A boat's crossbeam passes square through hulls whose sides slope. This part fills the wedge between a hull's port side and the collar that grips the beam. Datum: the beam's axis.

- The hull side leans outward 4 degrees going up, and widens 2.2 degrees going aft. Its skin is carbon.
- A bonded sleeve, 146 mm outside, runs through the part along the axis.
- The aluminium collar seats square to the axis, 20 to 30 mm off the hull side measured on the axis. Its flange is 8 mm thick and 216 mm wide, from 102 mm above the axis to 120 below. Its top corners are rounded to 55 mm, and its foot is a half circle.
- Six M8 x 25 screws come through the flange on a 180 mm circle, the first level with the axis.
- In flight the collar pushes 5.5 kN across the axis.
- Salt water, sun.
- Three a year.

The wedge must turn a sloping side into a square seat and keep aluminium off carbon, which would corrode it in salt water. ABS does both, can be bonded and tapped, and needs no coating against salt. But thread locker, with which the boat's machine screws go in, can crack ABS under stress, so the collar's six screws go in with neutral-cure silicone sealant instead. It too keeps the sea out of the threads, but locks them less: the screws are checked for tightness each season. Black stock slows its ageing in the sun. For three pieces I mill it from plate: a flat front and one tilted plane behind.

- **Thickness:** 25 mm on the axis, glue line included. At the upper aft screw the slope leaves 17.7 mm. The screw enters 17 mm, so it uses nearly all the thread without touching the hull.
- **Outline:** it follows the collar's flange, which leaves about 24,500 mm² to bond. 5.5 kN then shears the glue at only 0.22 MPa.
- **Bore:** 146.3 mm, a 0.15 mm glue line round the sleeve. Nearly 13 mm of plastic remains between bore and threads.

CAD program (build123d, mm):

```python
"""Front port pad. The dark wedge that squares a hull's side to the beam. The collar's seat lies on z = 0.

z runs to port along the beam's axis, x aft and y up."""

import math
from build123d import *

HULL = dict(sheer=2195, stern=5265, inwale=-2400, rows=[
    (-2900, -36, 1421, 45, 0.8), (-2735, 2, 1420, 60, 0.9), (-2000, 145, 1417, 250, 2.8), (-1000, 275, 1416, 440, 3.9), (-300, 329, 1416, 490, 4),
    (400, 355, 1417, 490, 4), (1500, 365, 1422, 450, 4), (3400, 350, 1436, 400, 4), (3900, 345, 1441, 390, 4), (5400, 325, 1456, 350, 4)])
BOND = 0.15
BEAM_Y = (70, 3655)
BEAM_Z = 2088
SLEEVE_D = 146
COLLAR_W, COLLAR_TOP, COLLAR_DROP, COLLAR_R = 216, 102, 12, 55
COLLAR_PCD = 180
PAD_T = 25


def circle_of(pcd, count, start=0):
    return [(pcd / 2 * math.cos(a), pcd / 2 * math.sin(a)) for a in (math.radians(start + 360 * k / count) for k in range(count))]


def faired(rows, at):
    """The values of a table between its rows, on a curve that never overshoots them."""
    rates = [[(v - u) / (b[0] - a[0]) for u, v in zip(a, b)] for a, b in zip(rows, rows[1:])]
    slopes = [rates[0], *([2 * p * q / (p + q) if p * q > 0 else 0 for p, q in zip(a, b)] for a, b in zip(rates, rates[1:])), rates[-1]]
    k = max(0, min(len(rows) - 2, sum(row[0] <= at for row in rows) - 1))
    h = rows[k + 1][0] - rows[k][0]
    t = (at - rows[k][0]) / h
    return [(1 + 2 * t) * (1 - t) ** 2 * a + t * (1 - t) ** 2 * h * p + t * t * (3 - 2 * t) * b + t * t * (t - 1) * h * q
            for a, b, p, q in zip(rows[k], rows[k + 1], slopes[k], slopes[k + 1])][1:]


def side_x(hull, y, z=BEAM_Z):
    """Half breadth of the straight side."""
    half, _, _, flare = faired(hull["rows"], y)
    return half - math.tan(math.radians(flare)) * (hull["sheer"] - z)


def collar_outline():
    half = COLLAR_W / 2
    with BuildSketch() as outline:
        with BuildLine():
            Polyline((half, -COLLAR_DROP), (half, COLLAR_TOP), (-half, COLLAR_TOP), (-half, -COLLAR_DROP))
            CenterArc((0, -COLLAR_DROP), half, 180, 180)
        make_face()
        fillet(outline.vertices().group_by(Axis.Y)[-1], COLLAR_R)
    return outline.sketch


def pad_back(y, side):
    taper = (side_x(HULL, y + 50) - side_x(HULL, y - 50)) / 100
    lean = math.tan(math.radians(faired(HULL["rows"], y)[3]))
    return Plane(origin=(0, 0, BOND - PAD_T), z_dir=(-side * taper, -lean, 1))


y = BEAM_Y[0]
side = 1

with BuildPart() as pad:
    extrude(collar_outline(), amount=-2 * PAD_T)
    split(bisect_by=pad_back(y, side))
    Hole(SLEEVE_D / 2 + BOND)
    with Locations(*circle_of(COLLAR_PCD, 6)):
        Hole(4)  # tapped M8; the screws go in with neutral-cure silicone sealant, for thread locker can crack ABS

result = pad.part
```
